Five punches hang in this plate by heads or heels 5 mm thick, under a hardened backing plate that takes their thrust, while stripping pulls on them with up to 5.6 kN. From the left inner corner of a 156 x 163 mm outline, a 7.5 mm round punch is at (88, 77), 5 mm ones are at (78.75, 80.25) and (78.75, 46.75), an L-shaped punch lies within x 60 to 77.5, y 65.75 to 82.5, and a mark punch x 76.5 to 80.5, y 20.5 to 25; 16 mm guide pins stand at x 16.5 and 139.5, y 43 and 119.5, and 19.2 mm springs pass at x 42 and 114, y 18, 80 and 142. M8 screws come from above at x 13 and 143, y 12.5, 81 and 149, and the stripper's 10 mm shoulder screws pass at x 28 and 128, y 61 and 99. Two 8 mm dowels are at (35.5, 115) and (120.5, 44.5); like holes at (120.5, 115) and (35.5, 44.5) take reference pins while the guide bushes are bonded. A gear housing passes 0.5 mm outside the inner edge, its 45-degree shoulder curving in to touch that corner; punches come out singly for regrinding, and 12 holders are needed a year.

Cutting thrust goes straight from the punch heads into the backing plate, so the holder only locates the punches and resists the stripping pull. Unhardened C45 is enough. It is milled, ground and wire-cut, and every punch opening goes right through for the wire.

The plate is 25 mm thick. Pockets 5 mm deep take the heads, which leaves 20 mm to grip each 16 mm guide pin in its press fit.

Shaped punches have 0.06 mm of play, so each slides out by hand for regrinding. Their heel pockets are 2.5 mm larger all round, with 3 mm corners that a milling cutter can make, because the heel need not locate anything. The springs pass through 20 mm holes and push on the backing plate instead of on the holder.

The inner left corner is cut off by 9 mm. That leaves about 7 mm to the housing's shoulder, where a square corner would touch it. Six M8 threads take screws from above.

The model, in CadQuery:

```python
"""Entry punch holder, as it works, with the punch heads up.

The left inner corner, before it is cut off, is at (-64, 48); z = 0 is the underside.
"""

import cadquery as cq


def rect(x0, x1, y0, y1):
    return [(x0, y0), (x1, y0), (x1, y1), (x0, y1)]


def pairs(offset, *ys):
    """Places on both sides of the plate's centre line."""
    return [(MODULE_X + side * offset, y) for y in ys for side in (-1, 1)]


def station(number, offset=(0, 0)):
    return PILOT_X + offset[0], FIRST_Y - number * FEED + offset[1]


DOWEL_D = 8
SHOULDER_D = 10
EDGE = 0.8
CORNER_R = 1  # takes the edge off the plates' upright corners
EASY = 0.06
FEED, FIRST_Y, PILOT_X = 16.75, 125, 24
SMALL = (-9.25, 3.25)  # a 5 mm punch, from the centre of its station
LARGE_D = 7.5
HOLDER_T = 25
MODULE_X, MODULE_W, MODULE_END, MODULE_CORNER, UNIT_Y = 14, 156, 211, 9, 11
GUIDE_D = 16
GUIDE_HEAD_D = 19
HEAD_H = 5
DIE_SPRING_HOLE = 20  # ISO 10243 heavy, 20 x 51
NOTCH_Y = 113.75  # the notch punch's side nearest the inner edge; the punch is one feed long
NOTCH = dict(outline=[(-4, NOTCH_Y), (13.5, NOTCH_Y), (13.5, 119.5), (2, 119.5), (2, NOTCH_Y + FEED), (-4, NOTCH_Y + FEED)],
             heel=rect(-6, -4, 116, 128))
MARK = dict(outline=rect(12.5, 16.5, 68.5, 73), heel=rect(10.5, 12.5, 68.5, 73))
HEEL_ROOM, HEEL_ROOM_R = 2.5, 3
SHANK_D = 5
SHANK_HEAD_D = 7
LARGE_HEAD_D = 10
STRIPPER_GAP = 74
LEFT, RIGHT = MODULE_X - MODULE_W / 2, MODULE_X + MODULE_W / 2

inner = UNIT_Y + STRIPPER_GAP / 2
upper = [(LEFT, inner + MODULE_CORNER), (LEFT + MODULE_CORNER, inner), (RIGHT, inner), (RIGHT, MODULE_END), (LEFT, MODULE_END)]
screws = pairs(65, 197, 129, 60.5)
guides = pairs(61.5, 167.5, 91)
dowels = pairs(42.5, 163, 92.5)
round_punches = [(station(0), LARGE_D, LARGE_HEAD_D), (station(0, SMALL), SHANK_D, SHANK_HEAD_D),
                 (station(2, SMALL), SHANK_D, SHANK_HEAD_D)]
springs = pairs(36, 190, 128, 66)
hangers = pairs(50, 147, 109)


def heel_room(punch):
    return (
        cq.Workplane("XY", origin=(0, 0, HOLDER_T - HEAD_H))
        .polyline(punch["heel"]).close()
        .offset2D(HEEL_ROOM, "intersection")
        .extrude(HEAD_H)
        .edges("|Z").fillet(HEEL_ROOM_R)
    )


def punch_seat(punch):
    return (
        cq.Workplane("XY")
        .polyline(punch["outline"]).close()
        .offset2D(EASY / 2, "intersection")
        .extrude(HOLDER_T)
    )


# A plate with the edges of both faces chamfered
plate = (
    cq.Workplane("XY")
    .polyline(upper).close()
    .extrude(HOLDER_T)
    .edges("|Z").fillet(CORNER_R)
    .faces("<Z or >Z").edges().chamfer(EDGE)
)

plate = (
    plate.faces(">Z").workplane(origin=(0, 0, 0))
    .pushPoints(screws).hole(8)
    .pushPoints(dowels).hole(DOWEL_D)
    .pushPoints(guides).cboreHole(GUIDE_D, GUIDE_HEAD_D + 1, HEAD_H)
    .pushPoints(hangers).hole(SHOULDER_D + 0.5)
    .pushPoints(springs).hole(DIE_SPRING_HOLE)
)
for at, d, head in round_punches:
    plate = plate.pushPoints([at]).cboreHole(d, head + 0.5, HEAD_H)

for punch in (NOTCH, MARK):
    plate = plate.cut(punch_seat(punch)).cut(heel_room(punch))

result = plate
```
